Low on a driverless forklift, three laser scanners watch for people. Each hangs upside down from a cover that shields it from knocks and carries it. Heights are from the scanner's mounting face.

- Scanner: 80 × 80 mm, four M5 threads in a 50 mm square. Its window runs from 44 to 84 mm below the face and sees 275°; the remaining 85° at the back are blind.
- Base: a steel plate 91 mm below the face, to weld onto.
- The lead leaves at the back, 28 mm down; its opening should be 16 mm.
- Someone may kick or lean on the top with 500 N.
- Rain and dust.
- Three per truck, 600 a year.

The scanner may be held only where it cannot see, so the cover stands on a single leg behind it. The leg stands 47 mm from the axis. At the cover's full width of 88 mm it would hide 86°, half a degree more on each side than the blind angle, and its edges would stand in the scanner's view. So the leg is narrowed to 80 mm from 40 mm below the mounting face down to the base. There it hides 81°, and bears 168 MPa under the load reckoned below.

From the leg the sheet turns forward over the scanner and down again in front. That lip ends 34 mm below the mounting face, 10 mm above the window, so it takes knocks without blocking the view. Inside, 94 mm leaves 7 mm before and behind the housing.

One leg means bending: 500 N at the front edge, 102 mm away, is 51 N m. Beside the lead's hole 72 mm of the 4.76 mm mild steel is left, which bears 187 MPa, against 235.

It is one laser-cut strip with two bends. Four 5.5 mm holes take the screws from above, and a 16 mm hole in the leg lets the lead out.

The model, in build123d:

```python
"""Scanner hood. The scanner's axis is the z axis, its mounting face lies at z = SCANNER_TOP (262), and the leg stands at -x."""

import math
from build123d import *

T5 = 4.76
CLEAR = {3: 3.4, 4: 4.5, 5: 5.5, 6: 6.6, 8: 9, 10: 11, 12: 13.5, 14: 15.5, 16: 17.5}
BELLY_Z = 115
BUMPER_TUBE = (25.4, 50.8)
BUMPER_TOP = BELLY_Z + BUMPER_TUBE[1]
SCANNER_TOP = 262
SCANNER_SCREWS, SCANNER_LEAD = [(s * 25, t * 25) for s in (-1, 1) for t in (-1, 1)], 28
LEG_W, LEG_FROM = 80, 40  # the leg's width within the scanner's blind angle, and how far below the mounting face it begins
SIDE, FRONT = Plane.XZ, Plane.YZ
CUT = Mode.SUBTRACT


def path(corners, closed=False):
    """Lines through corners (u, v), with an arc at each (u, v, radius)."""
    points, turns, edges = [Vector(*c[:2]) for c in corners], [], []
    for i, (p, corner) in enumerate(zip(points, corners)):
        if len(corner) < 3:
            turns.append((p, p))
            continue
        a, b = (points[i - 1] - p).normalized(), (points[(i + 1) % len(points)] - p).normalized()
        half, r = math.acos(a.dot(b)) / 2, corner[2]
        turns.append((p + a * (r / math.tan(half)), p + (a + b).normalized() * (r / math.sin(half) - r), p + b * (r / math.tan(half))))
    for i, turn in enumerate(turns):
        edges += [Edge.make_three_point_arc(*turn)] if len(turn) == 3 else []
        onward = turns[(i + 1) % len(turns)][0]
        if (closed or i < len(turns) - 1) and (onward - turn[-1]).length > 1e-6:
            edges.append(Edge.make_line(turn[-1], onward))
    return Wire(edges)


def outline(corners):
    face = Face(path(corners, True))
    return face if face.normal_at().Z > 0 else -face


def beside(corners, t):
    """The line that runs t to the right of an open line, its arcs concentric."""
    points, out = [Vector(*c[:2]) for c in corners], []
    normals = [Vector(d.Y, -d.X) for d in ((b - a).normalized() for a, b in zip(points, points[1:]))]
    for p, corner, a, b in zip(points, corners, normals[:1] + normals, normals + normals[-1:]):
        q = p + (a + b) * (t / (1 + a.dot(b)))
        out.append((q.X, q.Y, *[r + math.copysign(1, a.cross(b).Z) * t for r in corner[2:]]))
    return out


def strip(corners, t):
    """Section of a bent sheet that lies to the right of the line."""
    return outline([*corners, *beside(corners, t)[::-1]])


def drum(d, z, at=(0, 0), mode=Mode.ADD):
    """A cylinder along z between (from, to), into the part being built."""
    add(Solid.make_cylinder(d / 2, z[1] - z[0], Plane((*at, z[0]))), mode=mode)


with BuildPart() as hood:
    with BuildSketch(SIDE):
        add(strip([(-52, BUMPER_TOP + T5), (-52, SCANNER_TOP + T5, 2.1 * T5), (52, SCANNER_TOP + T5, 2.1 * T5), (52, SCANNER_TOP - 34)], T5))
    extrude(amount=44, both=True)
    for at in SCANNER_SCREWS:
        drum(CLEAR[5], (SCANNER_TOP, SCANNER_TOP + T5), at, CUT)
    with BuildSketch(FRONT.offset(-52)), Locations((0, SCANNER_TOP - SCANNER_LEAD)):
        Circle(8)
    extrude(amount=T5, mode=CUT)
    with BuildSketch(FRONT.offset(-52)), Locations(*[(s * (LEG_W / 2 + 4), BUMPER_TOP) for s in (-1, 1)]):
        RectangleRounded(8, 2 * (SCANNER_TOP - LEG_FROM - BUMPER_TOP), 3)  # open to the side and below
    extrude(amount=T5, mode=CUT)

result = hood.part
```
